Inside a self-calibrating balance, a small motor drive lifts a test weight. Your bracket holds that drive. Coordinates in mm: x right from the middle, y rearward from the arms' pivot, z up from the base's bosses.

- Base: M3 screws (-7,9) (-7,35); 3 mm dowels (7,-1) (7,35)
- Pivot shaft, 4.96 mm, turning: y0, z32. Arms' inner faces are 34.4 apart; allow a 1 mm washer each side and 0.4 float
- Cam axle: y28, z14.5; 8.04 mm press seat left, 5.94 mm end right
- Gear motor, outside right: y11.8, z14.5; 4 mm boss, M1.6 screws 4.5 above and below. Its pinion is pressed on from the left
- Position switch, outside left: y11, M2 screws at z14.5 ±4.75, adjustable 1 mm each way in y
- Follower shaft, 8 mm: y28, z32, sinking 1.5

The cam axle takes 26 N downward, the pivot 18 N upward. The load cell's pad starts at y41. Dry interior, 4,000 a year.

The pivot shaft and the cam axle need support at both ends, so the bracket is a channel bent from one 1.5 mm sheet. Galvanised steel is stiff enough at this thickness for 26 N shared by two walls. The bends have an inside radius of one sheet thickness.

Outside it is 32 mm wide, which is 34.4 less two washers and the float. The walls are 24 mm high and pass 4 mm under the follower shaft, or 2.5 mm when it sinks. Only at the pivot do they rise further, as two round-topped towers 12 mm wide.

The pivot's holes are 5.00 mm, for 0.04 mm of play. The front dowel has a round hole and places the bracket. The rear one stands in a slot, which stops rotation without fighting the spacing of the dowels.

In the left wall, a 4 mm hole opposite the motor's shaft admits the ram that presses the pinion on. The switch's slots are 4.6 mm long, so its M2 screws can shift 1.3 mm each way. A key also reaches the motor's screws through them.

The part in CadQuery (millimetres):

```python
"""Drive bracket.

The origin is not the brief's: here the arms' pivot is at y = -96 and the tops of the base's bosses are at z = 16.
So y is the brief's less 96, z is the brief's plus 16, and x is the same.
"""

import cadquery as cq

DOWEL_SLIP = 3.03
BRACKET_Z, BRACKET_T, BRACKET_X, BRACKET_Y, BRACKET_TOP, TOWER_R = 16, 1.5, 16, (-102, -56.5), 40, 6
BRACKET_SCREWS, BRACKET_DOWELS = [(-7, -87), (-7, -61)], [(7, -97), (7, -61)]
DOWEL_SLOT = 4  # the front dowel places the bracket; the rear one stands in a slot and only keeps it from turning
PIVOT_Y = -96
PIVOT_Z = 48
CAM_Y = -68
PIVOT_D = 5
ARM_LEG_W = 6
CAM_R = 11
ROLLER_D = 13
CAM_Z = PIVOT_Z - ROLLER_D / 2 - CAM_R
MODULE = 0.6
PINION_N = 18
WHEEL_N = 36
RAM_HOLE = 4
MOTOR_Y = CAM_Y - MODULE * (PINION_N + WHEEL_N) / 2
MOTOR_SCREWS = (-4.5, 4.5)
AXLE_D = 8
JOURNAL_D = 6
SWITCH_HOLES = (-4.75, 4.75)
SWITCH_FREE = 8.9
SWITCH_PRESS = 0.85
SWITCH_Z = CAM_Z
SWITCH_SLOT = (4.6, 2.4)
SWITCH_Y = PIVOT_Y + ARM_LEG_W / 2 + SWITCH_FREE - SWITCH_PRESS
M3_CLEAR = 3.4
BRACKET_HOLES = {  # y, z, diameter in the left and the right wall
    -1: [(PIVOT_Y, PIVOT_Z, PIVOT_D), (CAM_Y, CAM_Z, AXLE_D), (MOTOR_Y, CAM_Z, RAM_HOLE)],
    1: [(PIVOT_Y, PIVOT_Z, PIVOT_D), (CAM_Y, CAM_Z, JOURNAL_D), (MOTOR_Y, CAM_Z, 4.2), *[(MOTOR_Y, CAM_Z + k, 1.8) for k in MOTOR_SCREWS]]}

t, (front, rear) = BRACKET_T, BRACKET_Y
channel = (
    cq.Workplane("XY", origin=(0, front - 1, BRACKET_Z + t))
    .box(2 * (BRACKET_X - t), rear - front + 2, 60, centered=(True, False, False))
    .edges("|Y and <Z")
    .fillet(t)
)
bracket = (
    cq.Workplane("YZ")
    .moveTo(front, BRACKET_Z)
    .lineTo(rear, BRACKET_Z)
    .lineTo(rear, BRACKET_TOP)
    .lineTo(PIVOT_Y + TOWER_R, BRACKET_TOP)
    .lineTo(PIVOT_Y + TOWER_R, PIVOT_Z)
    .threePointArc((PIVOT_Y, PIVOT_Z + TOWER_R), (PIVOT_Y - TOWER_R, PIVOT_Z))
    .close()
    .extrude(BRACKET_X, both=True)
    .edges("|Y and <Z")
    .fillet(2 * t)
    .cut(channel)
)

for side, holes in BRACKET_HOLES.items():
    for y, z, d in holes:
        bracket = bracket.cut(
            cq.Workplane("YZ", origin=(side * BRACKET_X, y, z)).circle(d / 2).extrude(2 * t, both=True)
        )
bracket = bracket.cut(
    cq.Workplane("YZ", origin=(-BRACKET_X, SWITCH_Y, SWITCH_Z))
    .pushPoints([(0, k) for k in SWITCH_HOLES])
    .slot2D(*SWITCH_SLOT)
    .extrude(t)
)

floor = cq.Workplane("XY", origin=(0, 0, BRACKET_Z))
for d, places in ((M3_CLEAR, BRACKET_SCREWS), (DOWEL_SLIP, BRACKET_DOWELS[:1])):
    bracket = bracket.cut(floor.pushPoints(places).circle(d / 2).extrude(2 * t, both=True))
bracket = bracket.cut(floor.pushPoints(BRACKET_DOWELS[1:]).slot2D(DOWEL_SLOT, DOWEL_SLIP, 90).extrude(t))

result = bracket
```
